- Top body of a palm-sized toy quadcopter. It guards the rotors from the sides and above, and carries infrared eyes and lights. 100,000 a year.
- Datum: aircraft centre at ground level, z up, mm. Angles count from each rotor's outboard side.
- Rotors: at x, y = ±36, 43.5 across, between z 32.7 and 38.2.
- Frame below, at each rotor: screw seats at radius 26.2, z 30.65, at 60°, 135° and 300°; 1.4 mm tapping screws stand 4 above them. Strut pads 8 wide, radius 23.4 to 24.6, reach z 32.6 at 60°, 180° and 300°. The floor, z 28.5 to 29.5, runs from radius 24.6 to 27.7 under each ring.
- Rubber eye boots, one a side: axis z 32.25, spigot 5.7 tapering to 5.5, shoulder 35.3 from centre.
- Eight light beads a ring, 1.3 x 2.2 x 1.1, at z 31.6.
- Canopy foot at z 35.9: flanks of radius 31.2 about the rotors, points 32.8 out.
- Falls of 0.8 J. Room: 145 square, z up to 50.

The shell has to guard four rotors and seat many small parts, so I mould it in one piece in ABS.

- **Rings:** 58.3 mm outside, with a 46.8 mm throat that leaves 1.65 mm round the blade tips. They are hollow below, which gives room for the lights.
- **Cages:** twelve ribs and two hoops, all 1.1 mm wide, draw straight out with the rings. The centre stays open, 14.1 mm across.
- **Eyes:** a barrel between each pair of rings has a bore of about 5.5 mm that grips the spigot at its shoulder. It widens outward, so that a slide can leave it; that takes four slides.
- **Lights:** notched ribs press each bead against the inner wall by about 0.06 mm.
- **Joints:** bosses with 1.1 mm pilots meet the screw seats, and the inner wall is notched for the strut pads with 0.1 mm play.
- **Canopy:** it sits in a recess 0.4 mm deep, on a ledge 0.9 mm thick round the opening.

The model, in CadQuery:

```python
"""Upper shell."""

from math import atan2, cos, degrees, hypot, radians, sin, sqrt, tan

import cadquery as cq

WALL = 1.0
DRAFT = 0.7  # degrees
SLOPE = tan(radians(DRAFT))
PLAY = 0.1  # a side, between mouldings
LEAD_IN = 0.3
AXIS = 36
DIAGONAL = hypot(AXIS, AXIS)
RING_R, BORE_R, THROAT_R, BORE_DRAFT = 29.15, 23.5, 23.4, 1.5
UNDERSIDE, DECK = 28.5, 36.3
TOP_ROLL, LOW_ROLL, BORE_ROLL = 3.8, 3.1, 1.0
NECK_R = 8  # hollow curve between two rings
NECK_AXIS = AXIS + sqrt((RING_R + NECK_R) ** 2 - AXIS**2)
RIM = 29.45  # lower edge of the outer wall
CHANNEL_IN, CHANNEL_OUT, CHANNEL_ROLL = 24.5, 27.8, 2.2
CEILING, FLOOR = DECK - 0.9, UNDERSIDE + WALL
NICK_ANGLES, NICK_W, NICK_H = (0, 98, 262), 2.0, 0.4  # in the rim, where a blade parts the shells
RIBS, RIB_ROLL = 12, 0.35
RIB_W, RIB_DEPTH = 1.1, 1.25  # the least wall that fills
HUB_HOOP, MID_HOOP = (7.6, 42.7), (17.3, 41.5)  # radius, top
KNEE, KNEE_ROLL = (24.9, 38.8), 0.9
HOOP_W, HOOP_DEPTH = 1.1, 1.5
EYE_Z, EYE_FACE, EYE_BORE = 32.25, 42.0, 5.5
BARREL_SECTIONS = (34, 4.8), (EYE_FACE, 3.6)  # from the centre, half width
BARREL_CHIN = 28.65  # leaves about 0.8 of wall under the bore
BARREL_FACETS, CHIN_ROLL = ((2.1, 2.1), (1.5, 1.8)), 2.5  # lower and upper: across, high
EYE_SEAT, SEAT_HALF, SEAT_TOP = 35.3, 3.6, 35.1
CANOPY_FOOT = 35.9
RECESS_STAR, RECESS_LEAN = (30.8, 33.6), (-1.5, -3)
OPENING_STAR, LEDGE = (32.3, 31.7), 0.9
STRUT_ANGLES = (60, 180, 300)
PAD_W, PAD_TOP, PAD_LEAN = 8.0, 32.6, 0.15
PILOT_D = 1.1
PILOT_DEPTH = 4.7
BOSS_D = 3.0
PAD_SCREW_ANGLES, NECK_SCREW_ANGLE = STRUT_ANGLES[::2], 135  # one right behind each outboard strut, and one in the neck
RING_SCREW_R, RING_SCREW_ANGLES = 26.2, (*PAD_SCREW_ANGLES, NECK_SCREW_ANGLE)
BRIDGE_TOP = 30.65
STRING_R = 24.85
STRING_Z = 31.6
BEAD, BEAD_ANGLES, BEAD_RIB, BEAD_SQUEEZE = (1.3, 2.2, 1.1), range(-144, 109, 36), 0.9, 0.04


def polar(radius, angle):
    return radius * cos(radians(angle)), radius * sin(radians(angle))


def turned(angles, radius=0, z=0):
    return [cq.Location((0, 0, 0), (0, 0, 1), angle) * cq.Location((radius, 0, z)) for angle in angles]


def at_rotors():
    """The four rotor axes, each with its x pointing outboard."""
    return turned(range(45, 360, 90), DIAGONAL)


def at_sides():
    """The four gaps between the rings, each with its x pointing out."""
    return turned(range(0, 360, 90))


def placed(body, places):
    """Copies of a body, one at each place."""
    return cq.Workplane().newObject([item.moved(place) for item in body.vals() for place in places])


def level(z):
    return cq.Workplane("XY", origin=(0, 0, z))


def both_sides(points):
    """A closed outline from its right half."""
    return [*points, *((-u, v) for u, v in reversed(points))]


def wedge(outline, angle):
    """An outline turned about the z axis, half the angle to each side of the x axis."""
    return (
        cq.Workplane("XZ")
        .polyline(outline)
        .close()
        .revolve(angle, (0, 0), (0, 1))
        .rotate((0, 0, 0), (0, 0, 1), -angle / 2)
    )


def plan(radius, z):
    """Four discs about the rotor axes, blended by the necks."""
    share = radius / (RING_R + NECK_R)
    touch = (AXIS + (NECK_AXIS - AXIS) * share, AXIS - AXIS * share)
    throat = (NECK_AXIS - (RING_R + NECK_R - radius), 0)
    points = [throat, touch, polar(DIAGONAL + radius, 45), touch[::-1]]
    outline = level(z).moveTo(touch[0], -touch[1])
    for _ in range(4):
        outline = outline.threePointArc(points[0], points[1]).threePointArc(points[2], points[3])
        points = [(-y, x) for x, y in points]
    return outline.close()


def hull():
    """Rings and deck as one solid with rolled edges."""
    return (
        plan(RING_R, UNDERSIDE)
        .extrude(DECK - UNDERSIDE)
        .faces(">Z")
        .edges()
        .fillet(TOP_ROLL)
        .faces("<Z")
        .edges()
        .fillet(LOW_ROLL)
    )


def hollow():
    """The room under the deck and in the rings."""
    foot, reach = UNDERSIDE - 1, RING_R + NECK_R
    low, high = (CHANNEL_OUT + (RIM - z) * SLOPE for z in (foot, CEILING))
    spread = degrees(atan2(AXIS, NECK_AXIS - AXIS))
    ring = wedge([(0, foot), (low, foot), (high, CEILING), (0, CEILING)], 90 + 2 * spread)
    neck = wedge([(0, foot), (reach - low, foot), (reach - high, CEILING), (0, CEILING)], 2 * spread)
    faces = [
        *placed(ring.faces("%CONE"), at_rotors()).vals(),
        *placed(neck.faces("%CONE"), turned(range(0, 360, 90), -NECK_AXIS)).vals(),
        cq.Face.makeFromWires(plan(low, foot).val()),
        cq.Face.makeFromWires(plan(high, CEILING).val()),
    ]
    body = cq.Solid.makeSolid(cq.Shell.makeShell(faces))
    return cq.Workplane(obj=body).faces(">Z").edges().fillet(CHANNEL_ROLL)


def star(size, lean, foot, height, inset=0, roll=0):
    """A four-pointed body whose flanks and points lean in by so much a millimetre of height."""
    radius, point = size[0] + inset * hypot(1, lean[0]), size[1] - inset * hypot(1, lean[1])
    top = point - lean[1] * height
    flank = cq.Solid.makeCone(radius, radius + lean[0] * height, height, pnt=cq.Vector(0, 0, foot))
    body = (
        level(foot)
        .rect(2 * point, 2 * point)
        .workplane(offset=height)
        .rect(2 * top, 2 * top)
        .loft(ruled=True)
        .cut(placed(cq.Workplane(obj=flank), at_rotors()))
    )
    if roll:
        body = body.edges().filter(lambda e: e.BoundingBox().zlen > height / 2).fillet(roll)
    return body


def sector(inner, outer, foot, top, width):
    """A piece of a ring on the x axis, so wide at the screw circle."""
    return wedge([(inner, foot), (outer, foot), (outer, top), (inner, top)], degrees(width / RING_SCREW_R))


def pad_outline(play=0):
    """A strut's pad as seen from the motor, run through the ring's inner wall."""
    half = PAD_W / 2 + play
    return (
        cq.Workplane("YZ", origin=(BORE_R - 1, 0, 0))
        .polyline(both_sides([(half, UNDERSIDE - 1), (half, FLOOR), (half - PAD_LEAN, PAD_TOP + play)]))
        .close()
        .extrude(CHANNEL_IN + 0.3 - BORE_R + 1)
    )


def pilot(length=PILOT_DEPTH):
    """Cored hole for a tapping screw that comes from below, with its lead-in."""
    return (
        cq.Workplane("XZ")
        .polyline([
            (0, 0),
            (PILOT_D / 2 + 0.15, 0),
            (PILOT_D / 2 + length * SLOPE / 2, LEAD_IN),
            (PILOT_D / 2 - length * SLOPE / 2, length),
            (0, length),
        ])
        .close()
        .revolve(360, (0, 0), (0, 1))
    )


def rib_line(drop=0):
    """Three points of the arc that the cage's ribs follow."""
    return [(HUB_HOOP[0], HUB_HOOP[1] - 0.15 - drop), (MID_HOOP[0], MID_HOOP[1] - 0.15 - drop), (KNEE[0], KNEE[1] - drop)]


def cage():
    foot = DECK - 1.3
    heel = (THROAT_R - 0.12, KNEE[1] - 0.7)
    side = (
        cq.Sketch()
        .arc(*rib_line())
        .segment(KNEE, (KNEE[0] + 0.05, DECK - 0.3))
        .segment((BORE_R + 0.5, foot))
        .segment((THROAT_R - 0.06, foot))
        .segment(heel)
        .arc(heel, *rib_line(RIB_DEPTH)[1::-1])
        .close()
        .assemble()
        .vertices(cq.selectors.NearestToPointSelector((*KNEE, 0)))
        .fillet(KNEE_ROLL)
    )

    def on_back(edge):
        """Whether an edge runs along the upper or outer side of the rib."""
        centre = edge.Center()
        return (
            abs(centre.y) > RIB_W / 4
            and centre.x > HUB_HOOP[0] + 1
            and (centre.x > KNEE[0] - 0.4 or centre.z > MID_HOOP[1] - RIB_DEPTH / 2)
        )

    rib = (
        cq.Workplane("XZ", origin=(0, RIB_W / 2, 0))
        .placeSketch(side)
        .extrude(RIB_W)
        .edges()
        .filter(on_back)
        .fillet(RIB_ROLL)
    )
    hoops = (
        cq.Sketch()
        .push([(radius, top - HOOP_DEPTH / 2) for radius, top in (HUB_HOOP, MID_HOOP)])
        .rect(HOOP_W, HOOP_DEPTH)
        .reset()
        .vertices()
        .fillet(RIB_ROLL)
    )
    return (
        cq.Workplane("XZ")
        .placeSketch(hoops)
        .revolve(360, (0, 0), (0, 1))
        .union(placed(rib, turned(range(15, 360, 360 // RIBS))))
    )


def barrel():
    (low_in, low), (high_in, high) = BARREL_FACETS
    sections = []
    for x, half in BARREL_SECTIONS:
        outline = both_sides([(half - low_in, BARREL_CHIN), (half, BARREL_CHIN + low), (half, DECK - high), (half - high_in, DECK)])
        section = (
            cq.Sketch()
            .polygon([*outline, outline[0]])
            .vertices(cq.selectors.BoxSelector((-half - 1, BARREL_CHIN - 1, -1), (half + 1, EYE_Z, 1)))
            .fillet(CHIN_ROLL)
        )
        sections.append(section.moved(cq.Location((0, 0, x))))
    return (
        cq.Workplane("YZ")
        .placeSketch(*sections)
        .loft(ruled=True)
        .faces(">X")
        .edges(">Z")
        .chamfer(0.4)
    )


def eye_bore():
    length = EYE_FACE - EYE_SEAT + 0.5
    radius = EYE_BORE / 2 - 0.01
    return cq.Workplane(
        obj=cq.Solid.makeCone(
            radius,
            radius + length * SLOPE,
            length,
            pnt=cq.Vector(EYE_FACE - length, 0, EYE_Z),
            dir=cq.Vector(1, 0, 0),
        )
    )


def eye_pocket():
    """Room behind a barrel for the sleeve's flange and its receiver."""
    depth = SEAT_TOP - UNDERSIDE
    flare = 2 * depth * SLOPE
    return (
        level(UNDERSIDE)
        .moveTo(EYE_SEAT + 0.01 - 1.2 / 2, 0)
        .rect(1.2 + flare, 2 * (SEAT_HALF + PLAY) + flare)
        .extrude(depth, taper=DRAFT)
    )


def duct():
    """The bore of a ring, rolled out at the top."""
    bulge = BORE_ROLL * (1 - sqrt(0.5))
    return (
        cq.Workplane("XZ")
        .moveTo(THROAT_R, DECK - BORE_ROLL)
        .threePointArc((THROAT_R + bulge, DECK - bulge), (THROAT_R + BORE_ROLL, DECK))
        .lineTo(0, DECK)
        .lineTo(0, UNDERSIDE)
        .lineTo(THROAT_R + (DECK - BORE_ROLL - UNDERSIDE) * tan(radians(BORE_DRAFT)), UNDERSIDE)
        .close()
        .revolve(360, (0, 0), (0, 1))
    )


def crossbar(width, foot):
    """A block across a ring's channel that widens with the draft, sharp-cornered, up to the deck."""
    height = DECK - foot
    flare = 2 * height * SLOPE
    return (
        cq.Workplane("XY", origin=(RING_SCREW_R, 0, foot))
        .rect(4, width)
        .workplane(offset=height)
        .rect(4 + flare, width + flare)
        .loft(ruled=True)
    )


def bead_seat():
    """A rib across a ring's channel, notched so that it presses a bead of the light string against the inner wall."""
    foot, top, back = STRING_Z - BEAD[2] / 2 - 0.3, STRING_Z + BEAD[2] / 2, CHANNEL_IN + BEAD[0] - BEAD_SQUEEZE
    notch = (
        cq.Workplane("XZ", origin=(0, BEAD_RIB, 0))
        .polyline([(BORE_R, foot), (back + LEAD_IN, foot), (back, foot + LEAD_IN), (back, top), (BORE_R, top)])
        .close()
        .extrude(2 * BEAD_RIB)
    )
    return crossbar(BEAD_RIB, foot).cut(notch)


def ring_inside():
    """A ring's inner wall with its notches for the strut pads, and the screw bosses and bead seats across its channel."""
    height = DECK - UNDERSIDE
    wall = cq.Solid.makeCone(CHANNEL_IN - 0.02, CHANNEL_IN - 0.02 + height * SLOPE, height, pnt=cq.Vector(0, 0, UNDERSIDE))
    # the string's wire passes behind the pad, clear of the face that the screw clamps
    passage = sector(CHANNEL_IN - 0.2, STRING_R + 0.35, BRIDGE_TOP, STRING_Z + 0.45, 2 * BOSS_D)
    return (
        cq.Workplane(obj=wall)
        .union(placed(crossbar(BOSS_D, BRIDGE_TOP), turned(RING_SCREW_ANGLES)))
        .union(placed(bead_seat(), turned(BEAD_ANGLES)))
        .cut(placed(passage, turned(PAD_SCREW_ANGLES)))
        .cut(placed(pad_outline(PLAY), turned(STRUT_ANGLES)))
    )


def make_upper_shell():
    seat = (  # flat seat for a sleeve's flange
        cq.Workplane("YZ", origin=(EYE_SEAT - 0.2, 0, 0))
        .polyline(both_sides([(2.2, BARREL_CHIN), (SEAT_HALF - 0.1, BARREL_CHIN + 1.6), (SEAT_HALF, DECK)]))
        .close()
        .extrude(2)
    )
    room = (
        hollow()
        .cut(placed(ring_inside(), at_rotors()))
        .cut(placed(seat, at_sides()))
        .cut(star(RECESS_STAR, (-1, -1), CANOPY_FOOT - LEDGE, LEDGE, inset=-WALL))  # ledge under the recess
        .union(placed(eye_pocket(), at_sides()))
    )
    below_rim = level(UNDERSIDE - 1).rect(200, 200).extrude(RIM - UNDERSIDE + 1)
    inner_rim = level(UNDERSIDE).circle(CHANNEL_IN + 0.5).extrude(RIM - UNDERSIDE)
    pilots = placed(pilot(), turned(RING_SCREW_ANGLES, RING_SCREW_R, BRIDGE_TOP))
    nick = cq.Workplane().box(RING_R - RING_SCREW_R, NICK_W, NICK_H, centered=(False, True, False))
    nicks = placed(nick, turned(NICK_ANGLES, RING_SCREW_R, RIM))
    return (
        hull()
        .cut(below_rim)
        .union(placed(barrel(), at_sides()))
        .union(placed(inner_rim, at_rotors()))
        .cut(room)
        .cut(placed(duct(), at_rotors()))
        .cut(placed(pilots, at_rotors()))
        .cut(placed(nicks, at_rotors()))
        .cut(placed(eye_bore(), at_sides()))
        .cut(star(RECESS_STAR, RECESS_LEAN, CANOPY_FOOT, 0.6, roll=1.6))
        .cut(star(OPENING_STAR, (-SLOPE, -SLOPE), CEILING - 1, 2, roll=1))
        .union(placed(cage(), at_rotors()))
    )


result = make_upper_shell()
```
